Case of a worm gearbox. Datum: output axis at the wheel's mid-plane; x rearward, y up, z toward the machine.

- Worm: axis along x at y 62.5, tips Ø34, widening to Ø47 at x -62 to -67.5. It enters from -x after the wheel, raised 6.8 to pass over the teeth, drops into mesh 10.2 short of its place, then screws home by half a turn. Rear bearing cup Ø47, outer face x 57, then a 3 mm shim, a circlip 47 x 1.75 and an end cap 47 x 7.
- Motor flange: seat x -71, spigot Ø74 x 3; M6 studs at y 44.5 and 84.5, z ±40.5.
- Wheel: Ø105, entering from -z. Bearing cup Ø68, outer face z 45, then a 1.5 shim; seal 62 x 7, flush at z 56.
- Side cover: joint z -39, spigot Ø110 to z -30, eight M6 on Ø128.
- Machine: face z 53 with spigot Ø75 x 3 and eight M8 on Ø90; or feet at y -72.5, M8 on 102 x 76.
- Loads: 125 Nm; 4.8 kN radial at z 60; worm thrust 2.6 kN either way.
- Oil to y 49; 280 W of heat.
- 10,000 a year.

The case has to hold two crossed bearing lines, keep oil in and shed 280 W, 10,000 times a year. That volume pays for a die, so it is die cast in aluminium A380, which also conducts heat well.

Side walls are 4 to 5 thick. Five fins a side at 13 pitch and four under the rear add cooling surface. Rails 7.5 thick carry the foot holes, and raised pads keep the milling of their outer faces small.

On the output line the bores step down from 110 to 68 to 62 toward the machine, so they can be cut from the cover side in one clamping. The 68 seat ends at z 46.5, which leaves room for the shim.

At the rear, the circlip groove is 49.5 across. With the circlip's gap left out, thrust loads its side with 2,600 N / 172 mm² = 15 MPa.

The level hole's centre is at y 54. Its core hole is 10.5 across, so oil settles at 48.75. Drain, level and filler holes are M12 x 1.5.

The part in build123d (millimetres):

```python
"""Housing."""

from math import cos, radians, sin, tan
from build123d import *

CENTRES = 62.5
BEARING, REAR_BEARING = (40, 68, 19, 14.5), (25, 47, 15, 11.5)
REAR_CAGE_R = 20
REAR_CAGE_ROOM = 3
SEAL = (40, 62, 7)
INPUT_SEAL = (40, 52, 5)
REAR_SHIM = (2 * REAR_CAGE_R, 47, REAR_CAGE_ROOM)
CLIP = (42.5, 49.5, 1.75)
SEAT_R, REAR_SEAT_R, SEAL_R, INPUT_SEAL_R = (part[1] / 2 for part in (BEARING, REAR_BEARING, SEAL, INPUT_SEAL))  # H7 for bearings, H8 for seals
M6_CLEAR = 6.6
SPIGOT_PLAY = 0.02
STOCK = 0.5
PAD_STOCK = 0.75
DRAFT = 2
CORE_DRAFT = 1
HALF, TOP, WIDE, CORNER, LOW_CORNER = 72.5, 110, 47, 7.5, 5.5
RAIL, PAD_END, PAD_HIGH, RAIL_RELIEF, TOP_RELIEF = 7.5, 36, 1, 3, 2
GAP, WALL, TROUGH, EAVE = 23, 27, 28, 88
FOOT_HOLE, FOOT_AT, FOOT_ACROSS, UPPER_FOOT = 9, 51, 38, 88.5
FINS, FIN_PITCH, FIN, FIN_TOP, FIN_FOOT, FIN_LOW, FIN_HIGH = 5, 13, 4.5, 85, 34, 31.5, 34.5
SUMP_FINS, SUMP_FIN_PITCH = 4, 9
DRUM_R, DRUM_FACE, DRUM_RIB, CHAMBER_FLOOR, OPENING_R = 57.5, 32, 3, 27.5, 55
TUNNEL_R, CORES_MEET, END_STOCK = 29.5, 42, 0.25
TUNNEL_STEPS = [(36.5, 64.5, 1), (36.5, 55.5, 1), (33.5, 55, 1), (33.5, 44, 1), (WALL + 1, 43.5, 1)]
FRONT, REGISTER_R, REGISTER_FLOOR, NECK_R = 71, 37, 67.5, 41  # seat of the motor flange
STUD_ROWS, STUD_ACROSS, NUT_SEAT, SPOT_WIDE, SPOT_DEEP = (22, -18), 40.5, HALF - RAIL + 0.3, 12.5, 13
PLUG, PLUG_PITCH, PLUG_BOSS_R, PLUG_TAP, LEVEL_TAP, PLUG_RUN_OUT = 12, 1.5, 10.5, 15, 21, 4
DRAIN, FILLER = Plane((-58, -51, 14), x_dir=(0, -1, 0), z_dir=(-1, 0, 0)), Plane((-25, 98, 0), z_dir=(0, 1, 0))
LEVEL = Plane((36, 54, 36))  # oil runs out here once the worm and its bearings dip; it takes the breather when this side is up
SIDE, SPIGOT_R, SPIGOT_END, BOSS_R, LOBE_R, LOBE_WIDE = 53, 37.5, 56, 46, 52.5, 50
SIDE_CIRCLE_R, SIDE_HOLES, SIDE_TAP, SIDE_DRILL = 45, 8, 15, 17.5
SHOULDER, CAST_SHOULDER = 46.5, 46  # behind the output bearings
JOINT = 39
COVER_R = 65
CROSS = 66
CROSS_WIDE = 64
COVER_END = 30
COVER_SCREW_R = 64
COVER_TAP = 10.5
COVER_DRILL = 12
REAR_SHOULDER = 42
REAR_CUP = REAR_SHOULDER + REAR_BEARING[2]
CLIP_END, CLIP_GROOVE = REAR_CUP + REAR_SHIM[2] + CLIP[2], 1.85  # DIN 472
SHAFT_END = 60


def slope(length, angle=CORE_DRAFT):
    return length * tan(radians(angle))


def polar(r, angle):
    return r * cos(radians(angle)), r * sin(radians(angle))


def hole_circle(r, count):
    """Evenly spaced places that straddle the centre lines."""
    return [polar(r, (k + 0.5) * 360 / count) for k in range(count)]


STUDS = [(up, side * STUD_ACROSS) for side in (1, -1) for up in STUD_ROWS]
WORM_PLANE = Plane((0, CENTRES, 0), x_dir=(0, 1, 0), z_dir=(-1, 0, 0))
FOOT_ROWS = {"base": (-FOOT_AT, FOOT_AT), "top": (-FOOT_AT, FOOT_AT), "front": (-FOOT_AT,), "rear": (-FOOT_AT, FOOT_AT, UPPER_FOOT)}


def section(corners, plane=Plane.XY):
    """A face through corners (u, v) or (u, v, radius)."""
    with BuildSketch(plane) as sketch:
        Polygon(*[c[:2] for c in corners], align=None)
        for u, v, radius in (c for c in corners if len(c) == 3):
            fillet(sketch.vertices().sort_by_distance((u, v, 0))[0], radius)
    return sketch.sketch.face()


def both_sides(corners):
    return corners + [(-u, *rest) for u, *rest in reversed(corners)]


def both_ends(corners):
    return corners + [(r, -z, *rest) for r, z, *rest in reversed(corners)]


def turned(corners, mode=Mode.ADD, on=Plane.XY, at=((0, 0),), arc=360):
    """Revolves corners (r, z) about the normal of a plane, at each of the places on it."""
    solid = Solid.revolve(section(corners, Plane.XZ), arc, Axis.Z)
    with Locations(on), Locations(*at):
        add(solid, mode=mode)


def cone(r, start, end, draft, mode=Mode.ADD, **where):
    """A round boss or core that narrows from its start to its end."""
    turned([(0, start), (r, start), (r - slope(abs(end - start), draft), end), (0, end)], mode, **where)


def drafted(face, high, angle, mode=Mode.ADD):
    """Extrudes a face along its normal with draft; a negative angle widens it."""
    plane = Plane(face)
    prism = Solid.extrude(face, plane.z_dir * high)
    add(prism.draft(prism.faces().filter_by(plane, reverse=True), plane, angle if high > 0 else -angle), mode=mode)


def tapped(plane, places, d, pitch, tap, drill, point=20):
    """Tapped holes into a face, with their core holes."""
    core = round(d - pitch, 1) / 2
    turned([(0, 0), (d / 2, 0), (d / 2, -tap), (core, -tap), (core, -drill), (0, -drill - slope(core, point))], Mode.SUBTRACT, plane, places)


def cross(reach, hub_r, inset=0):
    """The outline of the cover and its seat; the upper arm always ends at the cover's edge."""
    with BuildSketch() as sketch:
        Circle(hub_r - inset)
        RectangleRounded(CROSS_WIDE - 2 * inset, 2 * (reach - inset), 1.5)
        with Locations(((CROSS - reach) / 2, 0)):
            RectangleRounded(CROSS + reach - 2 * inset, CROSS_WIDE - 2 * inset, 1.5)
    return sketch.sketch.face()


def lobes(grow):
    with BuildSketch() as sketch:
        Rectangle(3 * LOBE_R, LOBE_WIDE + 2 * grow)
        Rectangle(LOBE_WIDE + 2 * grow, 3 * LOBE_R)
        Circle(LOBE_R + grow, mode=Mode.INTERSECT)
        Circle(BOSS_R + grow)
    return sketch.sketch.face()


def side_boss(foot):
    """The four-lobed mounting face with its spigot, as cast."""
    high = SIDE + STOCK - foot
    drafted(Pos(0, 0, foot) * lobes(slope(high)), high, CORE_DRAFT)
    cone(SPIGOT_R + STOCK, SIDE, SPIGOT_END + STOCK, DRAFT)


def core_out(outline, inner_r, bosses, boss_r, start, end):
    """Pockets that leave even walls round a bore and a ring of bosses."""
    with BuildSketch(Plane.XY.offset(start)) as pockets:
        add(outline)
        Circle(inner_r, mode=Mode.SUBTRACT)
        with Locations(bosses):
            Circle(boss_r, mode=Mode.SUBTRACT)
        for boss in bosses[:len(bosses) // 2]:
            SlotCenterPoint((0, 0), boss, 2, mode=Mode.SUBTRACT)
    for face in pockets.sketch.faces().filter_by(lambda f: f.area > 40):
        extrude(Face(face.outer_wire().offset_2d(-1.1).offset_2d(1.1)), end - start, dir=(0, 0, 1), taper=DRAFT, mode=Mode.SUBTRACT)


def core_side_boss(inside):
    holes = hole_circle(SIDE_CIRCLE_R, SIDE_HOLES)
    cone(SEAT_R - 0.3, inside, CAST_SHOULDER, 1.5, Mode.SUBTRACT)
    cone(SEAL_R - 0.3, SPIGOT_END + STOCK, SHOULDER - 1, DRAFT, Mode.SUBTRACT)
    core_out(lobes(-3.5), SEAT_R + 3.3, holes, 7, inside, SIDE - 4)
    cone(3.2, SIDE + STOCK, SIDE - SIDE_DRILL + 0.5, DRAFT, Mode.SUBTRACT, at=holes)
    cone(3.5, inside, SIDE - SIDE_DRILL - 4, 5, Mode.SUBTRACT, at=holes)


def machine_side_boss(inside):
    """Side face, spigot, seats of seal and bearing with their lead-ins, and the ring of M8 holes."""
    spigot = SPIGOT_R - SPIGOT_PLAY
    turned([(0, inside - 1), (SEAT_R + slope(2.5, 30), inside - 1), (SEAT_R, inside + 1.5), (SEAT_R, SHOULDER), (SEAL_R, SHOULDER), (SEAL_R, SPIGOT_END - 0.5),
            (SEAL_R + 0.5, SPIGOT_END), (spigot, SPIGOT_END), (spigot, SIDE), (LOBE_R + 2, SIDE), (LOBE_R + 2, SHAFT_END), (0, SHAFT_END)], Mode.SUBTRACT)
    tapped(Plane.XY.offset(SIDE), hole_circle(SIDE_CIRCLE_R, SIDE_HOLES), 8, 1.25, SIDE_TAP, SIDE_DRILL)


def rail_gaps(reach=150):
    """The rooms between the two side frames: front, rear, and the trough on top."""
    near, far = GAP - slope(HALF), GAP + slope(reach - HALF)
    rear = extrude(section([(0, -near), (reach, -far), (reach, far), (0, near)], Plane.XZ.offset(-CENTRES)),
                   reach + CENTRES, dir=(0, -1, 0), mode=Mode.PRIVATE)
    trough = both_sides([(GAP - 1, CENTRES), (GAP, EAVE - 1), (TROUGH, TOP - 5), (TROUGH + slope(reach - TOP, 3), reach)])
    return rear.mirror(Plane.YZ), rear, extrude(section(trough, Plane.ZY), reach, both=True, mode=Mode.PRIVATE)


def cored_passages(reach=150):
    """The room round the worm, from the motor end and from the rear, the drain and the filler."""
    with BuildPart() as front:
        mouth, floor = REGISTER_R - STOCK, REGISTER_FLOOR + STOCK
        turned([(0, reach), (mouth + slope(reach - FRONT, 3), reach), (mouth - 0.1, floor), (31.7, floor), (31.4, 59, 2), (30, 57, 2),
                (29.7, 47, 2), (25.2, 47, 1.5), (23.6, -CORES_MEET), (0, -CORES_MEET)], on=WORM_PLANE)
        with BuildSketch(WORM_PLANE.offset(floor)) as gutter:  # oil runs back under the bearing
            Circle(mouth - 0.3)
            Rectangle(CENTRES, 2 * GAP, align=(Align.MAX, Align.CENTER), mode=Mode.INTERSECT)
        drafted(gutter.sketch.face(), -34, CORE_DRAFT)
    with BuildPart() as rear:
        cone(REAR_SEAT_R - 0.25 + slope(reach - HALF), -reach, -CORES_MEET, CORE_DRAFT, on=WORM_PLANE)
    with BuildPart() as drain:
        cone(5, 1, -52, 1.5, on=DRAIN)
    with BuildPart() as filler:
        cone(5, 1, -14, 3, on=FILLER)
    return front.part, rear.part, drain.part, filler.part


def side_frame():
    """One side of the housing as cast: rails, recessed wall, eave and fins."""
    pad, top, low, cut, low_cut = HALF + PAD_STOCK, TOP + PAD_STOCK, HALF - PAD_HIGH, CORNER + 1.3, LOW_CORNER + 1.3
    inner, thin, lid, step = HALF - RAIL, HALF - RAIL + RAIL_RELIEF, TOP - RAIL, PAD_END - 1.5
    lower = [(step, -low), (PAD_END + 1, -pad), (pad - low_cut, -pad), (pad, low_cut - pad), (pad, -PAD_END - 1)]
    upper = [(pad - cut, top), (PAD_END + 1, top), (step, TOP - PAD_HIGH)]
    with BuildPart() as pocket:
        half = [(step, -thin, 2.5), (step + 3, -inner, 1.5), (inner, -inner, 4), (inner, -step - 3, 1.5), (thin, -step, 2.5),
                (thin, step, 2.5), (inner, step + 1, 1), (inner, lid, 4), (step + 3, lid, 1.5), (step, lid + TOP_RELIEF, 2.5)]
        extrude(section(both_sides(half), Plane.XY.offset(-WIDE)), WIDE - WALL, taper=CORE_DRAFT)
        fillet(pocket.edges().group_by(Axis.Z)[-1], 1.5)
    with BuildPart() as fin:
        with BuildSketch(Plane.XY.offset(WALL - 1)):
            with Locations((0, FIN_FOOT)):
                RectangleRounded(FIN, FIN_TOP - FIN_FOOT, 1, align=(Align.CENTER, Align.MIN))
        extrude(amount=FIN_HIGH - WALL + 1, taper=DRAFT)
        split(bisect_by=Plane((0, FIN_TOP, FIN_LOW), z_dir=(0, 0.1, 1)), keep=Keep.BOTTOM)
    with BuildPart() as frame:
        drafted(section([*lower, (low, -step), (low, step), (pad, PAD_END + 1), (pad, top - cut), *both_sides(upper),
                         (-FRONT - PAD_STOCK, top - cut + HALF - FRONT), (-FRONT - PAD_STOCK, -step), *both_sides(lower)[len(lower):]],
                        Plane.XY.offset(GAP - 2)), WIDE - GAP + 2, CORE_DRAFT)
        add(pocket.part.mirror(Plane.XY), mode=Mode.SUBTRACT)
        for start, end, out in ((-inner - 1, inner + 1, 4), (-43, 43, 7), (59, inner + 1, 7)):  # the eave stands back at the bolts
            extrude(section([(EAVE, WALL), (TOP - 5, WALL + out), (TOP - 5, WALL - 1), (EAVE, WALL - 1)], Plane.YZ.offset(start)),
                    end - start, dir=(1, 0, 0))
        turned([(GAP, 45), (TUNNEL_R, 45), (TUNNEL_R, -59), (WALL - 0.5, -64), (GAP, -64)], on=WORM_PLANE.rotated((180, 0, 0)), arc=180)
        with GridLocations(FIN_PITCH, 0, FINS, 1):
            add(fin)
        with BuildSketch(Plane.XY.offset(FIN_HIGH)) as windows:  # under the top rail and in the lower corners
            with Locations((0, lid - 2.5)):
                RectangleRounded(14, 6.5, 2)
            for side in (-1, 1):
                add(section([(side * 62, -62, 3), (side * 62, -48, 3), (side * 48, -62, 3)]))
        for window in windows.sketch.faces():
            drafted(window, GAP - 3 - FIN_HIGH, DRAFT, Mode.SUBTRACT)
        add(rail_gaps(), mode=Mode.SUBTRACT)
    return frame.part


def housing_casting():
    frame = side_frame()
    with BuildPart() as sump_fins:
        with BuildSketch(Plane.XZ):
            with GridLocations(0, SUMP_FIN_PITCH, 1, SUMP_FINS):
                add(section(both_ends([(0, 2.4), (HALF, 2.4 - slope(HALF))])))
        extrude(amount=HALF)
        extrude(section([(0, -63), (40, -61, 20), (62, -40, 10), (62, -29, 2), (0, -26)]), GAP, both=True, mode=Mode.INTERSECT)
    with BuildPart() as casting:
        add([frame, frame.mirror(Plane.XY), sump_fins.part])
        # wheel drum, worm tunnel and plug bosses
        turned([(0, -WALL), (DRUM_R, -WALL), (DRUM_R, WALL - 1), (DRUM_R - 0.3, DRUM_FACE, 1.5), (0, DRUM_FACE)])
        reach = CROSS + 3
        with BuildSketch(Plane.XY.offset(WALL - 1)) as ties:  # two flat arms and two ribs tie the drum to the rails
            Rectangle(2 * reach, CROSS_WIDE)
            with GridLocations(CROSS_WIDE - DRUM_RIB, 0, 2, 1):
                Rectangle(DRUM_RIB, reach, align=(Align.CENTER, Align.MAX))
        drafted(ties.sketch.face(), DRUM_FACE - WALL + 1, DRAFT)
        side_boss(DRUM_FACE - 1)
        turned([(0, FRONT + END_STOCK), (NECK_R, FRONT + END_STOCK), (NECK_R + slope(7, DRAFT), HALF - RAIL), *TUNNEL_STEPS,
                (WALL + 1, -30), (WALL + 0.2, -HALF - END_STOCK), (0, -HALF - END_STOCK)], on=WORM_PLANE)
        with BuildSketch(WORM_PLANE.offset(HALF - RAIL)) as saddle:  # between neck and drum
            Circle(NECK_R + slope(7, DRAFT))
            Rectangle(CENTRES, 2 * GAP + 2, align=(Align.MAX, Align.CENTER), mode=Mode.INTERSECT)
        drafted(saddle.sketch.face(), -30, -DRAFT)
        extrude(section([(30, 44.2), (HALF + END_STOCK, 45), (HALF + END_STOCK, 50), (30, 50)]), GAP + 1, both=True)  # under the tunnel
        cone(PLUG_BOSS_R, 0, DRAIN.origin.X, -CORE_DRAFT, on=DRAIN)
        drafted(section(both_sides([(8.5, 0), (8.5, GAP + 0.2 - DRAIN.origin.Z)]), DRAIN), DRAIN.origin.X / 2 - 10, -CORE_DRAFT)  # web to the side wall
        for port in (FILLER, LEVEL):
            cone(PLUG_BOSS_R, STOCK, -12, -DRAFT, on=port)
        # seat of the side cover, and the notches in the rails beside it
        drafted(Plane.YX.offset(WALL - 1) * cross(reach, COVER_R + 0.5), JOINT - WALL, DRAFT)
        drafted(Plane.YX.offset(JOINT - 1) * cross(CROSS, COVER_R + 0.5, 0.8), 1 + STOCK, DRAFT)
        for x, mouth, floor, radius in ((HALF, 11, 9, 7), (-HALF, 18, 10, 3)):
            notch = both_sides([(floor, -JOINT - 0.7, radius), (mouth, -WIDE - 1)])
            extrude(section(notch, Plane.YZ.offset(x)), RAIL, both=True, mode=Mode.SUBTRACT)
        # cored rooms
        mouth = OPENING_R - STOCK
        turned([(0, -JOINT - 1), (mouth, -JOINT - 1), (mouth - slope(JOINT + CHAMBER_FLOOR), CHAMBER_FLOOR, 2), (0, CHAMBER_FLOOR)], Mode.SUBTRACT)
        core_side_boss(CHAMBER_FLOOR)
        screws = hole_circle(COVER_SCREW_R, SIDE_HOLES)
        core_out(cross(CROSS + 2, COVER_R + 0.5, 3.3).rotate(Axis.Z, 90), OPENING_R + 3, screws, 5, -JOINT - STOCK, -WALL - 0.5)
        corners = both_sides([(CROSS - 1.5, CROSS_WIDE / 2), (CROSS - 1.5, -CROSS_WIDE / 2), (CROSS_WIDE / 2, 1.5 - CROSS)])
        cone(3.2, -JOINT - 1, -WALL - 0.5, DRAFT, Mode.SUBTRACT, at=corners)  # open reliefs where the seat meets the rails
        cone(2.35, -JOINT - STOCK, COVER_DRILL - JOINT, DRAFT, Mode.SUBTRACT, at=screws)
        cone(5, 1, -17, DRAFT, Mode.SUBTRACT, on=LEVEL)
        add(cored_passages(), mode=Mode.SUBTRACT)
    return casting.part


casting = housing_casting()
with BuildPart() as housing:
    add(casting)
    # mounting pads and the face for the motor flange
    extrude(section([(-HALF, -HALF), (HALF, -HALF), (HALF, TOP), (-FRONT, TOP), (-FRONT, -PAD_END), (-HALF, -PAD_END)]),
            SHAFT_END, both=True, mode=Mode.INTERSECT)
    machine_side_boss(CHAMBER_FLOOR)
    extrude(Plane.YX.offset(JOINT) * cross(CROSS, COVER_R), 1, mode=Mode.SUBTRACT)
    turned([(0, -JOINT), (OPENING_R + slope(1.5, 30), -JOINT), (OPENING_R, 1.5 - JOINT), (OPENING_R, 1 - COVER_END), (0, 1 - COVER_END)], Mode.SUBTRACT)
    tapped(Plane.YX.offset(JOINT), hole_circle(COVER_SCREW_R, SIDE_HOLES), 6, 1, COVER_TAP, COVER_DRILL, point=0)
    cone(REGISTER_R, REGISTER_FLOOR, HALF, 0, Mode.SUBTRACT, on=WORM_PLANE)
    turned([(0, 0), (REAR_SEAT_R, 0), (REAR_SEAT_R, 0.5 - HALF), (REAR_SEAT_R + 0.5, -HALF), (0, -HALF)], Mode.SUBTRACT, WORM_PLANE)
    cone(CLIP[1] / 2, -CLIP_END, CLIP_GROOVE - CLIP_END, 0, Mode.SUBTRACT, on=WORM_PLANE)
    for port in (FILLER, LEVEL):
        cone(PLUG_BOSS_R + 1, 0, 1, 0, Mode.SUBTRACT, on=port)
    for port, deep in ((DRAIN, PLUG_TAP), (FILLER, PLUG_TAP), (LEVEL, LEVEL_TAP)):
        tapped(port, [(0, 0)], PLUG, PLUG_PITCH, deep, deep + PLUG_RUN_OUT)
    # mounting holes, 102 x 76
    with Locations((0, 0, -FOOT_ACROSS), (0, 0, FOOT_ACROSS)):
        with Locations([(x, -HALF) for x in FOOT_ROWS["base"]] + [(x, TOP) for x in FOOT_ROWS["top"]]):
            Cylinder(FOOT_HOLE / 2, 2 * RAIL + 3, rotation=(90, 0, 0), mode=Mode.SUBTRACT)
        with Locations([(-HALF, y) for y in FOOT_ROWS["front"]] + [(HALF, y) for y in FOOT_ROWS["rear"]]):
            Cylinder(FOOT_HOLE / 2, 2 * RAIL + 3, rotation=(0, 90, 0), mode=Mode.SUBTRACT)
    # holes and flat seats for the studs and nuts of the motor flange
    with Locations([(-FRONT, CENTRES + y, z) for y, z in STUDS]):
        Cylinder(M6_CLEAR / 2, 2 * RAIL, rotation=(0, 90, 0), mode=Mode.SUBTRACT)
    with BuildSketch(Plane.XY.offset(WIDE), Plane.XY.offset(-WIDE)):
        with Locations([(3 - NUT_SEAT, CENTRES + y) for y in STUD_ROWS]):
            SlotCenterToCenter(SPOT_WIDE, 6, rotation=90)
    extrude(amount=SPOT_DEEP, both=True, mode=Mode.SUBTRACT)

result = housing.part
```
